In a busbar joint, copper bridges 74.2 mm wide carry current from one blade to the next. Each end of a bridge is slit into nine fingers at 8.6 mm pitch, and this spring must press every finger separately, with about 280 N in all at each end. Two springs face each other across a pair of bridges and are tied by four 3 mm pins, 21.5 mm either side of the centre across the width and 14 mm either side along the length. The bridge's back is flat to 29 mm from the centre and beyond. When the joint is opened, the bridge rises another 0.6 mm. The pins' heads sit 1.9 mm above the bridge's back. No retightening is allowed in service, and the joint runs warm.

Nine fingers that each need their own push suggest one leaf with nine feet at each end. I stamp it from hard 301 strip, 0.8 mm thick and 64 mm long. Slits 1.5 mm wide part the ends, and the feet bear 29 mm from the centre. The middle is raised 1.2 mm, so only the feet touch.

The legs are bent 8 degrees further than they sit. Over the 15 mm from pin to foot that is 2.1 mm of preload, and bending of the legs and the middle together turns it into about 280 N an end, or 31 N a finger. The program draws the leaf as it sits, with the legs at 3.5 degrees to the middle. Stamped to that shape it would not press at all, so the free leaf must be made with its legs at 11.5 degrees. At the pins the stress is 280 x 15 / 7.2 = 580 MPa, and roughly 740 MPa with the joint open, which hard 301 bears. Four 3.2 mm holes take the pins. Because the two leaves pull on each other, no plastic carries the force. The bends have 6 mm inside radii, since hard strip cracks over tight ones.

The part in CadQuery (millimetres):

```python
"""Leaf spring. Has a foot on each finger. Four rivets tie two leaves together, so no plastic bears their force.

Drawn as it sits under load; the free leaf has its legs bent 8 degrees further toward the bridge.
x runs across the width and y along the length, both from the centre; z counts from the blade's face,
4.5 mm below the bridge's back.
"""

import math

import cadquery as cq

FINGERS = 9
FINGER_PITCH = 8.6
SLIT = 3.2
BRIDGE_T = 3
BRIDGE_GAP = 1.5
BRIDGE_W = FINGERS * FINGER_PITCH - SLIT
LEAF_L, LEAF_T, LEAF_RISE, LEAF_CROWN, LEAF_FOOT, LEAF_SLIT = 64, 0.8, 1.2, 9.5, 29, (14, 1.5)
RIVET_X = 14
RIVET_SEAT = 6.4

LEAF_Z = BRIDGE_GAP + BRIDGE_T + LEAF_T / 2
LEAF_BEND = 6 + LEAF_T / 2  # radius of the folds at mid-thickness
LEAF_ANGLE = math.atan2(LEAF_RISE, LEAF_FOOT - LEAF_CROWN)
BEND_RUN = LEAF_BEND * math.tan(LEAF_ANGLE / 2)  # from a fold's corner to the end of its arc


def bend(u, v, r):
    """Start, middle and end of a fold's arc about (u, v), from the flat to the slope."""
    return [(u + r * math.sin(a), v + r * math.cos(a)) for a in (0, LEAF_ANGLE / 2, LEAF_ANGLE)]


def crown(h):
    """Fold at the crown, at height h from the middle of the strip."""
    return bend(LEAF_CROWN - BEND_RUN, LEAF_Z + LEAF_RISE - LEAF_BEND, h + LEAF_BEND)


def foot(h):
    """Fold at the foot, at height h from the middle of the strip."""
    return bend(LEAF_FOOT + BEND_RUN, LEAF_Z + LEAF_BEND, h - LEAF_BEND)


def pair(x, y=0):
    return [(-x, y), (x, y)]


def four(x, pitch):
    return pair(x, -pitch / 2) + pair(x, pitch / 2)


SLIT_XS = [(k - FINGERS / 2) * FINGER_PITCH for k in range(1, FINGERS)]
RIVETS = four(SLIT_XS[1], 2 * RIVET_X)

# Folded section in y and z, extruded across the width and centred on x = 0
top, bottom = LEAF_T / 2, -LEAF_T / 2
crown_top, foot_top = crown(top), foot(top)
crown_bottom, foot_bottom = crown(bottom), foot(bottom)
leaf = (
    cq.Workplane("YZ")
    .moveTo(0, LEAF_Z + LEAF_RISE + top)
    .lineTo(*crown_top[0])
    .threePointArc(crown_top[1], crown_top[2])
    .lineTo(*foot_top[2])
    .threePointArc(foot_top[1], foot_top[0])
    .lineTo(LEAF_L / 2, LEAF_Z + top)
    .lineTo(LEAF_L / 2, LEAF_Z + bottom)
    .lineTo(*foot_bottom[0])
    .threePointArc(foot_bottom[1], foot_bottom[2])
    .lineTo(*crown_bottom[2])
    .threePointArc(crown_bottom[1], crown_bottom[0])
    .lineTo(0, LEAF_Z + LEAF_RISE + bottom)
    .close()
    .extrude(BRIDGE_W / 2, both=True)
    .mirror("XZ", union=True)
)

# Slits part both ends of the strip into fingers
slits = (
    cq.Workplane("XY")
    .pushPoints([(x, s * LEAF_L / 2) for x in SLIT_XS for s in (-1, 1)])
    .slot2D(2 * LEAF_SLIT[0], LEAF_SLIT[1], 90)
    .extrude(2 * RIVET_SEAT)
)
rivet_holes = cq.Workplane("XY").pushPoints(RIVETS).circle(SLIT / 2).extrude(2 * RIVET_SEAT)

result = leaf.cut(slits).cut(rivet_holes)
```
